The fork that carries a stabilised camera is a 31.75 mm round tube, and this part seats it on the roll shaft. The shaft's flange is 54 mm across, with a 30 mm pilot 2 mm high, M4 threads at (±20, ±11) and a 5 mm dowel standing 4.5 mm out at (22, 0); the tube's axis runs along the second direction, 21 mm from the flange, and a separate cap with four long M4 screws closes over its far half, with a dowel in a slot of the tube. With the screws loose the tube must slide sideways for balance, and when tight it must resist 50 N m about its own axis; two cables pass through the centre in a 13 mm liner whose 16 mm flange is 1 mm thick.

The saddle is half of a tube clamp on a round flange. It is turned from 6061 bar, 54 mm across, and the tube's seat is then ball-milled across it.

The seat matches the tube's diameter, and the body stops 0.5 mm short of the tube's centre. The cap therefore closes on the tube before the two halves meet. Four M4 screws at about 3 kN each press with 12 kN; at a friction of 0.15 on both halves that holds 12,000 × 0.15 × 2 × 15.9 mm = 57 N m. The margin over 50 N m is slim and needs a test, though the cap's dowel backs the grip.

The screws run straight through into the flange, so one set fixes saddle, tube and cap. A 30.05 mm recess takes the pilot. It is 3.1 mm deep, which traps the liner's flange under the pilot and leaves 2 mm of metal below the tube.

CAD program (CadQuery, mm):

```python
"""Fork saddle."""

import cadquery as cq

SIDES = (1, -1)
CLEARANCE = {2.5: 2.9, 3: 3.4, 4: 4.5, 5: 5.5, 6: 6.6}
DRILL_POINT = 0.3  # length of a 118 degree point, in diameters
LEAD_IN = 0.5
FLANGE_D = 54
PILOT_D = 30
PILOT_H = 2
SHAFT_BORE = 13
FLANGE_SCREWS = [(a * 20, b * 11) for a in SIDES for b in SIDES]
DOWEL_AT = (22, 0)
DOWEL_D = 5
PILOT_RECESS = PILOT_H + 1.1
TUBE_D = 31.75
SADDLE_T = 21
CLAMP_GAP = 0.5


def reamed(at, d, depth):
    """A reamed hole's cutter, upwards from its mouth, with the drill's point."""
    return (
        cq.Workplane("XZ", origin=at)
        .polyline([(0, 0), (d / 2, 0), (d / 2, depth), (0, depth + DRILL_POINT * d)])
        .close()
        .revolve(360, (0, 0, 0), (0, 1, 0))
    )


SADDLE_FACE = SADDLE_T - CLAMP_GAP

half = (
    cq.Workplane("XY")
    .circle(FLANGE_D / 2)
    .extrude(SADDLE_FACE)
    .edges("%CIRCLE")
    .chamfer(LEAD_IN)
    .faces("<Z")
    .workplane(origin=(0, 0, 0))
    .hole(PILOT_D + 0.05, PILOT_RECESS)
    .faces("<Z")
    .edges(cq.selectors.RadiusNthSelector(0))
    .chamfer(LEAD_IN)
    .faces(">Z")
    .workplane(origin=(0, 0, 0))
    .hole(SHAFT_BORE)
    .faces(">Z")
    .workplane(origin=(0, 0, 0))
    .pushPoints(FLANGE_SCREWS)
    .hole(CLEARANCE[4])
)

tube = (
    cq.Workplane("XZ", origin=(0, 0, SADDLE_T))
    .circle(TUBE_D / 2)
    .extrude(FLANGE_D, both=True)
)

result = half.cut(tube).cut(reamed((*DOWEL_AT, 0), DOWEL_D + 0.03, 7))
```
